In the blind-mating connector of a home battery, this contact receives a 6 mm pin and passes 50 A to a 10 mm² lead, or in some places to a 4.5 mm copper rod, soldered in from behind. Measured forward from the back of its plastic carrier, the carrier's hole is 10.5 mm across for 6 mm and at least 9.5 mm beyond, a lip closes it at 30 mm, and pin tips come back as far as 14 mm and must keep 2 mm free; a sprung contact band 12 mm long goes in from the front and needs a 7.5 mm bore with a step to stand on. Behind the carrier, a retaining sleeve with a 7.4 mm bore bears on the contact and takes the mating push; the need is 900,000 a year.

At 900,000 a year a round part like this is cold formed from wire, with almost no scrap. ETP copper forms and conducts well; 4 µm of silver keeps the contact resistance low.

The collar is 10.53 mm across and 6 mm long, a light press in the 10.5 mm hole. Its back face gives the retaining sleeve something to push on. The 9 mm tube ahead of it ends at 29.8 mm, just short of the lip.

The bore is 7.5 mm for 12.2 mm, then steps down to 6.4 mm. The band stands on that step while the pin's tip runs on. The bore's floor is at 11.8 mm, which leaves the longest pin 2.2 mm.

Behind, a 7 mm barrel passes through the sleeve and has a solder cup 4.6 mm wide and 13 mm deep. The thinnest section is the tube: π/4 x (9² - 7.5²) = 19.4 mm², or 2.6 A/mm² at 50 A.

The model, in build123d:

```python
"""Power socket. Its front is up, and the back of the carrier lies at z = -11."""

from build123d import *

MOULD_WALL = 2.5
WALL = 3.5
SPONGE_SET = 2
FLANGE_T = 3
TOWER_H = 28
SEAT_L = 6
SEAT_TIGHT = 0.03
POWER = dict(pin=6, collar=9.6, boss=14, barrel=7, wire=4.6, cup=13, tail=14,  # pin, and solder cup for 10 mm2
             bore=7.5, deep=18, tube=9, seat=10.5, tower=15, lip=9,  # socket; its tower's lip keeps a finger 7 off it, and the band in it
             strip=0.2, fingers=8, finger=1.9, ring=2, slope=5, press=0.2)  # contact band
SOCKET_Z = -WALL - FLANGE_T - SPONGE_SET - MOULD_WALL
ORIGIN = [(0, 0)]


def outline(points):
    """A polygon; a third number rounds that corner."""
    with BuildSketch() as sketch:
        Polygon(*[p[:2] for p in points], align=None)
        for x, y, r in (p for p in points if len(p) == 3):
            fillet(sketch.vertices().sort_by_distance((x, y, 0))[0], r)
    return sketch.sketch


def turned(sketch, at=ORIGIN, mode=Mode.ADD):
    """Revolves a half section (radius, height) about an upright axis at each place."""
    solid = revolve(Plane.XZ * sketch, Axis.Z, mode=Mode.PRIVATE)
    with Locations(*at):
        add(solid, mode=mode)


def socket_top(size):
    return TOWER_H - size["lip"] - 0.2


def contact_tail(size, collar, root, way):
    """Half section of a solder cup and of the knurled collar that is pressed into the moulding; the cup points the way."""
    barrel, wire, seat = size["barrel"] / 2, size["wire"] / 2, (collar + SEAT_TIGHT) / 2
    end, floor = size["tail"], size["tail"] - size["cup"]
    section = [(0, floor), (wire, floor), (wire, end), (barrel, end), (barrel, 0), (seat, 0), (seat, 0.4 - SEAT_L), (seat - 0.1, -SEAT_L)]
    return [(r, root + way * z) for r, z in section]


def socket_section(size):
    """The band stands on a step in the bore, and the pin's tip runs on into a narrower one."""
    tube, bore, pilot = size["tube"] / 2, size["bore"] / 2, size["pin"] / 2 + 0.2
    top = socket_top(size)
    step, floor = top - size["ring"] - 2 * size["slope"] - 0.2, top - size["deep"]
    return [*contact_tail(size, size["seat"], SOCKET_Z, -1), (tube, SOCKET_Z + SEAT_L), (tube, top),
            (bore, top), (bore, step), (pilot, step), (pilot, floor), (0, floor)]


section = socket_section(POWER)

with BuildPart() as piece:
    turned(outline(section))

result = piece.part
```
